One hand-turned catch must hold down both the lift-out tank and the battery pack of a spraying aircraft. It turns on a post 18 mm across. Take the post's axis and top face as datum. An 8.3 mm spigot rises from it, and a wave washer under a 15 mm washer sits 4 to 4.7 mm up. The post's top is sunk 2.5 mm from 41° round to 245°, counted anticlockwise from +x. The pack's ledge starts 16.5 mm away toward −x, 0.3 mm below the datum face. The tank's ledge starts 25 mm away toward +y, 1 to 1.3 mm below it. The pack's notch ends 37 mm from the axis, the tank's about 40 mm. Opened, the catch must clear both, so that they lift straight out. The full tank pulls up with 213 N and the pack with 68 N at worst. Gloved hands, rain and chemicals are normal, and 3,000 are needed a year.

Both ledges lie within a quarter turn of each other, so a single sector can cover them and half a turn can clear them. It has 36 mm radius and spans 129°, from 66° to 195°.

The tank's 213 N acts about 30 mm out. The hub is no thicker than the plate, so the catch bends over the edge of the 15 mm washer, 22.5 mm from the load: 4.8 N m on a section 43 mm wide and 4 mm thick, or 42 MPa. PA6-GF30 bears that, and one moulding includes the grip and the stop.

The grip is an upright tab along one edge, 3 mm thick and 12 mm above the plate, which a glove can push. Underneath, a 2 mm deep peg spans 24° and runs in the post's sunken 204°. That leaves exactly 180° of turn, with a stop at each end. The bore is 8.5 mm at the top and widens downward with its draft, so it turns freely on the spigot while the wave washer gives the drag.

The model, in build123d:

```python
"""Latch. Turns on the post; a peg under it stops it shut and open."""

import math
from build123d import *

DRAFT = 1.0
UP, DOWN = (0, 0, 1), (0, 0, -1)
CUT = Mode.SUBTRACT
SOCKET_BOSS = 8.2
LATCH_R = 36
LATCH_T = 4
LATCH_SPAN = (66, 195)
LATCH_POST = 18
LATCH_PEG = (221, 245)


def tan(degrees):
    return math.tan(math.radians(degrees))


def polar(r, degrees, about=(0, 0)):
    return about[0] + r * math.cos(math.radians(degrees)), about[1] + r * math.sin(math.radians(degrees))


def oblong(x0, x1, y0, y1):
    return [(x0, y0), (x1, y0), (x1, y1), (x0, y1)]


def fan(r, start, end):
    """An outline that covers a sector of radius r."""
    return [(0, 0)] + [polar(1.5 * r, start + (end - start) * k / 3) for k in range(4)]


def peg(at, way, d, length, draft=0.0):
    """A boss, pin or hole that starts with diameter d and narrows by its draft."""
    place = Plane(at, z_dir=way)
    return Solid.make_cone(d / 2, d / 2 - length * tan(draft), length, place) if draft else Solid.make_cylinder(d / 2, length, place)


def pad(outline, z0, z1, draft=DRAFT, r=0.0, on=Plane.XY):
    """An outline at z0 with corners of radius r, drawn to z1; it narrows by its draft."""
    with BuildSketch(on.offset(z0)) as plan:
        clockwise = sum(a[0] * b[1] - a[1] * b[0] for a, b in zip(outline, outline[1:] + outline[:1])) < 0
        Polygon(*(outline[::-1] if clockwise else outline), align=None)
        if r:
            fillet(plan.vertices(), r)
    with BuildPart() as block:
        extrude(plan.sketch, amount=z1 - z0, taper=draft)
    return block.part


def turned(profile, on=Plane.XY):
    """A profile of (radius, height), revolved."""
    with BuildPart() as body:
        with BuildSketch(Plane.XZ):
            Polygon(*profile, align=None)
        revolve(axis=Axis.Z)
    return body.part.moved(on.location)


def ring(bore, d, high, z=0.0):
    return turned(oblong(bore / 2, d / 2, z, z + high))


with BuildPart() as latch:
    add(peg((0, 0, 0), UP, 2 * LATCH_R, LATCH_T, DRAFT) & pad(fan(LATCH_R, *LATCH_SPAN), 0, LATCH_T))
    add(peg((0, 0, 0), UP, LATCH_POST + 4, LATCH_T, DRAFT))
    add(pad(oblong(11, LATCH_R - 2, 1, 4), LATCH_T - 1, LATCH_T + 12, r=1).rotate(Axis.Z, LATCH_SPAN[0]))
    add(ring(SOCKET_BOSS + 1.4, LATCH_POST, 2, -2) & pad(fan(LATCH_POST, *LATCH_PEG), 0, -2, 0))
    add(peg((0, 0, LATCH_T), DOWN, SOCKET_BOSS + 0.3, LATCH_T, -DRAFT), mode=CUT)

result = latch.part
```
